The forward travel of a cylinder-driven slide ends when a rubber pad on each guide shaft meets the fixed body. This part backs up the pad and holds it in place along the shaft.

- Shaft: 25 mm h6, hardened and lightly oiled.
- Pad: 48 mm outside diameter, against the front face; it needs support over nearly its whole face.
- Axial load: 3 kN at each landing. Hold twice that, assuming a friction of 0.12.
- A fitter must be able to move it along the shaft and fix it again with a hexagon key from above.
- It must not damage the shaft, which is drawn through ball bushes.
- Room: 40 mm from the shaft's axis toward the cylinder, 36 mm downward, and 45 mm along the shaft.
- Quantity: 1,200 a year.

A set screw can't bite into a hardened shaft, so this is a slit clamp. It is turned from free-cutting steel bar, then drilled, tapped and slit on the mill, and blackened.

The outside is 48 mm, to back the pad out to its edge chamfer, and the width is 15 mm. One M6 screw of class 12.9 crosses the 1.6 mm slit, 18 mm from the shaft's axis. At 15 N m it pulls 15 / (0.2 × 0.006) = 12.5 kN. The ring hinges in its wall on the far side, about 18 mm from the axis, so each jaw presses on the shaft with about twice that, 25 kN. At a friction of 0.12 the two jaws hold 2 × 0.12 × 25 = 6 kN, which is the factor of two asked for. The oiled shaft makes this worth a slip test.

The screw's head sits in an 11 mm counterbore that is open to the rim, so the key reaches it from above when the slit faces sideways.

CAD program (CadQuery, mm):

```python
"""Stop collar. The screw lies along y, with its head toward +y."""

import cadquery as cq

SHAFT_D = 25  # h6, hardened to 60 HRC and ground; the collar's bore is H7, with 0 to 0.034 of play
EDGE = 0.5  # broken edges, and the mouths of holes
CLEARANCE = {6: 6.6, 8: 9, 12: 13.5}
COUNTERBORE = {6: 11, 8: 15, 12: 20}
COLLAR_D, COLLAR_W = 48, 15
COLLAR_M = 6
COLLAR_OFFSET, COLLAR_SEAT, COLLAR_SLIT = 18, 6, 1.6


def sunk(plane, d, depth):
    """A flat-bottomed hole."""
    return plane.circle(d / 2).extrude(depth)


collar = (
    cq.Workplane("XY", origin=(0, 0, -COLLAR_W / 2))
    .circle(COLLAR_D / 2)
    .circle(SHAFT_D / 2)
    .extrude(COLLAR_W)
    .edges("%CIRCLE")
    .chamfer(EDGE)
)

split = cq.Workplane("XZ", origin=(COLLAR_OFFSET, 0, 0))
seat = cq.Workplane("XZ", origin=(COLLAR_OFFSET, COLLAR_SEAT, 0))
collar = (
    collar.cut(sunk(split, COLLAR_M, COLLAR_D / 2))
    .cut(sunk(seat, CLEARANCE[COLLAR_M], COLLAR_SEAT))
    .cut(seat.circle(COUNTERBORE[COLLAR_M] / 2).extrude(-COLLAR_D / 2))
    .cut(cq.Workplane("XY").box(COLLAR_D, COLLAR_SLIT, COLLAR_W, centered=(False, True, True)))
)

result = collar
```
